- The fixed outer tube of a telescoping lift column. A second tube slides in it. Datum: the axis, at the lower end.
- Sliding tube: 145 mm square with 13 mm chamfers. Plastic pads need 3.5 mm between it and each inner face, and a flat at 45° in each inner corner.
- Below: a foot plate with M10 screws at (±73, ±73) mm, which reach 20 mm in.
- Above: a cover frame at 658 mm, held by M3 screws at (76.5, 63), (-63, 76.5), (-76.5, -63) and (63, -76.5) mm.
- Load: 3,000 N m of bending at rest; each of two corner pads then presses with 13.4 kN.
- Outside: at most 170 mm square.
- Pads are shimmed to the gap found, so ordinary tolerances will do. 1,000 a year.

One constant section does everything here, so I extrude it in 6063-T6, cut it to 658 mm and tap only the ends.

The sliding tube and its pads set the hollow: 145 + 2 x 3.5 = 152 mm. An outside of 163 mm gives 5.5 mm walls. Bent across the corners, they see about 3,000 N m / 143 cm³ = 21 N/mm², so strength has plenty in hand.

The hollow's corners are chamfered by 18 mm. That gives the corner pads their flats, and it leaves metal for the M10 channels. These are extruded at the 8.5 mm tap size, so they need no drilling. About 3.5 mm of metal stays round each thread toward the outer faces, the outer chamfer and the hollow. The threads are 28 mm deep for screws that use 20.

The M3 holes for the cover go 8 mm into the thick corners.

The model, in build123d:

```python
"""Outer profile."""

import math
from functools import cache
from typing import NamedTuple
from build123d import *

UP = (0, 0, 1)
DOWN = (0, 0, -1)
RIGHT = (1, 0, 0)
BACK = (0, 1, 0)
PITCH = {3: 0.5, 4: 0.7, 5: 0.8, 6: 1.0, 8: 1.25, 10: 1.5, 12: 1.0, 20: 1.5}  # M12 and M20 are the fine threads of panel fittings
CORE = {3: 2.5, 4: 3.3, 5: 4.2, 6: 5.0, 8: 6.8, 10: 8.5, 12: 11.0, 20: 18.5}  # tap drills


class Holes(NamedTuple):
    """Like holes: their mouths, the way in, and what is done to them (drill, tap or ream)."""
    points: list
    along: tuple
    d: float
    depth: float
    kind: str = "drill"
    through: bool = True
    sink: float = 0
    counterbore: tuple = ()

    @property
    def drilled(self):
        """Depth of the drill's full diameter."""
        return self.depth + (2 * PITCH[self.d] if self.kind == "tap" and not self.through else 0)


def tapped(points, along, m, depth, through=False):
    return Holes(points, along, m, depth, "tap", through)


def corners(x, y):
    return [(x, y), (-x, y), (-x, -y), (x, -y)]


def quarters(x, y):
    return [(x, y), (-y, x), (-x, -y), (y, -x)]


def level(points, z):
    return [(x, y, z) for x, y in points]


def frame(origin, z_dir, x_dir=None):
    return Plane(tuple(origin), x_dir=x_dir and tuple(x_dir), z_dir=tuple(z_dir)).location


def turned(outline, mode=Mode.ADD, at=Location()):
    """Revolves (radius, z) corners about the z of `at`."""
    with BuildSketch(Plane(at * Plane.XZ.location)) as section:
        Polygon(*outline, align=None)
    revolve(section.sketch, Axis(at), mode=mode)


def cut_holes(*patterns):
    for h in patterns:
        r = h.d / 2
        mouth = [(h.sink / 2, 1), (h.sink / 2, 0), (r, r - h.sink / 2)] if h.sink else [(r, 1 if h.through else 0)]
        if h.counterbore:
            mouth = [(h.counterbore[0] / 2, 0), (h.counterbore[0] / 2, -h.counterbore[1]), (r, -h.counterbore[1])]
        pilot = [(CORE[h.d] / 2, -h.depth), (CORE[h.d] / 2, -h.drilled)] if h.drilled > h.depth else []
        point = 0.3 * h.d * (h.kind == "drill" and not h.through)
        with BuildPart(mode=Mode.PRIVATE) as cutter:
            turned([(0, mouth[0][1]), *mouth, (r, -h.depth), *pilot, (0, -h.drilled - point)])
        add([frame(p, -Vector(h.along)) * cutter.part for p in h.points], mode=Mode.SUBTRACT)


class Stage(NamedTuple):
    width: float
    corner: float  # chamfer
    blend: float
    length: float
    plate_t: float = 0  # of the plate under it
    slider_at: float = 0  # from the middle of each face


OUTER, MIDDLE, INNER = Stage(163, 5, 1.5, 658), Stage(145, 13, 3, 656, 6, 44), Stage(127, 13, 3, 656, 4, 26)
SLIDER_GAP = 3.5
HOLLOW_CORNER = 18
SLIDER_PEG_D = 6
SLIDER_PEG_STEP = 20
SLIDER_Z = 22
BOTTOM_BOLTS, TOP_BOLTS = corners(73, 73), corners(50.5, 50.5)  # M10 on 146 and 101 mm squares
BOLT_THREAD = 28
FRAME_SCREWS = {OUTER: quarters(76.5, 63), MIDDLE: corners(61.5, 61.5)}
PLATE_SCREWS = {MIDDLE: FRAME_SCREWS[MIDDLE], INNER: corners(39, 56)}


@cache
def stage_outline(stage, grow=0):
    with BuildSketch() as outline:
        Rectangle(stage.width + 2 * grow, stage.width + 2 * grow)
        chamfer(outline.vertices(), stage.corner + grow * (2 - math.sqrt(2)))
        fillet(outline.vertices(), max(stage.blend + grow, 1))
    return outline.sketch


@cache
def stage_hollow(stage):
    """The bore of a profile: it clears the next one by the slider gap, and leaves metal round the corner channels."""
    with BuildSketch() as hollow:
        if stage is INNER:
            half = stage.width / 2 - 5
            corner = [(half, 42), (44, 42), (33, 53), (33, half)]
            Polygon(*[(sx * x, sy * y) for sx, sy in corners(1, 1) for x, y in corner[::sx * sy]], align=None)
            fillet(hollow.vertices(), 2.5)
        else:
            guest = MIDDLE if stage is OUTER else INNER
            Rectangle(guest.width + 2 * SLIDER_GAP, guest.width + 2 * SLIDER_GAP)
            chamfer(hollow.vertices(), HOLLOW_CORNER)
            fillet(hollow.vertices(), 2)
    return hollow.sketch


@cache
def profile_section(stage):
    outline, hollow = stage_outline(stage), stage_hollow(stage)
    with BuildSketch() as section:
        add(outline)
        add(hollow, mode=Mode.SUBTRACT)
        if stage is not MIDDLE:
            with Locations(*(BOTTOM_BOLTS if stage is OUTER else TOP_BOLTS)):
                Circle(CORE[10] / 2, mode=Mode.SUBTRACT)
    return section.sketch


def corner_places(width, corner, z):
    """One on each chamfer of a square."""
    return [Rot(0, 0, 45 + 90 * k) * frame(((width - corner) / math.sqrt(2), 0, z), RIGHT, BACK) for k in range(4)]


def profile_holes(stage):
    if stage is INNER:
        holes = [tapped(level(TOP_BOLTS, stage.length), DOWN, 10, BOLT_THREAD), tapped(level(PLATE_SCREWS[INNER], stage.length), DOWN, 4, 14)]
    else:
        holes = [tapped(level(FRAME_SCREWS[stage], stage.length), DOWN, 3, 8)]
    if stage is OUTER:
        return holes + [tapped(level(BOTTOM_BOLTS, 0), UP, 10, BOLT_THREAD)]
    holes.append(tapped(level(PLATE_SCREWS[stage], 0), UP, 4, 14))
    for face, way in enumerate(quarters(-1, 0)):
        pegs = [(*quarters(stage.width / 2, side * stage.slider_at)[face], SLIDER_Z + end * SLIDER_PEG_STEP / 2) for side, end in corners(1, 1)]
        holes.append(Holes(pegs, (*way, 0), SLIDER_PEG_D, 6))
    return holes + [Holes([tuple(at.position)], tuple(-Axis(at).direction), SLIDER_PEG_D, 7, through=stage is INNER) for at in corner_places(stage.width, stage.corner, SLIDER_Z)]


stage = OUTER

section = profile_section(stage)
with BuildPart() as profile:
    extrude(section, stage.length)
    cut_holes(*profile_holes(stage))

result = profile.part
```
